Each side brush of a robot vacuum is turned by a small gearbox. This piece is its last gear and must also carry the brush.

Take z from the motor's mounting face toward the floor, on the brush's axis. The driving pinion has 12 teeth of module 0.5, shifted by +0.3, and stands 20 mm away at z 5.7 to 10.2. On the same shaft a larger wheel sweeps to within 3.6 mm of your axis at z 2.2 to 5.7. One bearing is a 5.2 mm hole from z 0 to 2.1. The other is 8.15 mm at z 10.6 and widens to 8.3 mm at z 15.3, in a lid whose inner face is at 10.6.

The brush rests at z 16.3. Its socket is 5.2 mm square and 4.6 mm deep, and a 2.2 mm thread-forming screw holds it from the floor side. Torque is 0.025 N·m, 0.1 when hair jams it, at 160 rpm. Nobody will grease the bearings later. Two per robot: 120,000 yearly.

The centre distance fixes the teeth: 2 × 20 / 0.5 − 12 = 68. A jam at 0.1 N·m puts 0.1 / 0.017 = 6 N on them, which 3.8 mm of face width carries easily.

Gear, spindle and square are one moulding, so no joint can slip. Acetal suits it because both bearings run without later grease.

The neighbouring wheel sets the waist. Between z 2.2 and 6 the shaft is only 6.6 mm thick and clears it by 0.3 mm. Below that a 5 mm stub runs in the first bearing. On the floor side an 8 mm spindle runs in the lid, with a 10 mm collar behind the lid's face to take end thrust.

The square is 5 mm across and 4.5 mm long. At 0.1 N·m it sees about 4 MPa in torsion. A 1.75 mm pilot hole takes the screw, and behind it a 2.8 mm core keeps the thick spindle from sinking. The gear's web is thinned to 1.8 mm for the same reason.

The model, in CadQuery:

```python
"""Brush gear. Output gear of a side drive, with its spindle and the brush's square."""

import cadquery as cq
from math import acos, cos, degrees, pi, radians, sin, tan

DRAFT = 0.6
THIN = 1.8
SMALL_PILOT = 1.75
BRUSH_WHEEL = (0.5, 68, -0.3)
THINNING = 0.05
LOW_GEAR = (2.2, 5.7)
HIGH_GEAR = (6, 9.8)
CASE_DEPTH = 10.6


def polar(r, angle):
    return r * cos(radians(angle)), r * sin(radians(angle))


SIDE_Z = 43
SPINDLE_D, SQUARE, SQUARE_L = 8, 5, 4.5
HUB_Z = 59.3


def narrowed(d, length, slope=DRAFT):
    """The radius that a diameter drafts down to over a length."""
    return d / 2 - length * tan(radians(slope))


def turned(points):
    """A solid of revolution about Z from (radius, z) points."""
    return cq.Workplane("XZ").polyline(points).close().revolve(360, (0, 0), (0, 1))


def root_d(gear):
    return gear[0] * (gear[1] - 2.5 + 2 * gear[2])


def teeth(gear, z0):
    """Involute teeth at 20 degrees, the first on +x."""
    m, z, shift = gear
    base, root, tip = m * z / 2 * cos(radians(20)), root_d(gear) / 2, m * (z / 2 + 1 + shift)
    involute = lambda a: tan(a) - a
    half = lambda r: degrees((pi / 2 + 2 * shift * tan(radians(20)) - THINNING / m) / z + involute(radians(20)) - involute(acos(base / r)))
    radii = (root, (root + tip) / 2, tip)
    profile = cq.Workplane("XY", origin=(0, 0, z0))
    for k in range(z):
        up = [polar(r, 360 * k / z - half(r)) for r in radii]
        down = [polar(r, 360 * k / z + half(r)) for r in reversed(radii)]
        profile = profile.lineTo(*up[0]) if k else profile.moveTo(*up[0])
        profile = profile.threePointArc(up[1], up[2]).lineTo(*down[0]).threePointArc(down[1], down[2])
    return profile.close()


def gear_wheel(gear, z0, z1, hub):
    """A toothed rim on a web, cored from above."""
    floor = z0 + THIN
    depth = z1 - floor
    rim = root_d(gear) - 3.6
    core = turned([
        (hub / 2, z1),
        (rim / 2, z1),
        (narrowed(rim, depth, 1), floor),
        (narrowed(hub, -depth, 1), floor),
    ])
    return teeth(gear, z0).extrude(z1 - z0).cut(core)


shoulder = HUB_Z - SIDE_Z
hub_d = SPINDLE_D + 2
hub_top = CASE_DEPTH - 0.2

spindle = turned([
    (0, 0),
    (5 / 2, 0),
    (5 / 2, LOW_GEAR[0]),
    (narrowed(6.6, HIGH_GEAR[0] - LOW_GEAR[0]), LOW_GEAR[0]),
    (6.6 / 2, HIGH_GEAR[0]),
    (6.6 / 2, HIGH_GEAR[1]),
    (hub_d / 2, HIGH_GEAR[1]),
    (hub_d / 2, hub_top),
    (narrowed(SPINDLE_D, hub_top - HIGH_GEAR[1]), hub_top),
    (narrowed(SPINDLE_D, shoulder - HIGH_GEAR[1]), shoulder),
    (0, shoulder),
])

square = (
    cq.Workplane("XY", origin=(0, 0, shoulder))
    .placeSketch(cq.Sketch().rect(SQUARE, SQUARE).vertices().fillet(0.6))
    .extrude(SQUARE_L, taper=DRAFT)
)

bore = turned([
    (0, 0),
    (2.8 / 2, 0),
    (narrowed(2.8, shoulder - 2), shoulder - 2),
    (SMALL_PILOT / 2, shoulder - 2),
    (SMALL_PILOT / 2, shoulder + SQUARE_L),
    (0, shoulder + SQUARE_L),
])

result = gear_wheel(BRUSH_WHEEL, *HIGH_GEAR, hub_d).union(spindle).union(square).cut(bore)
```
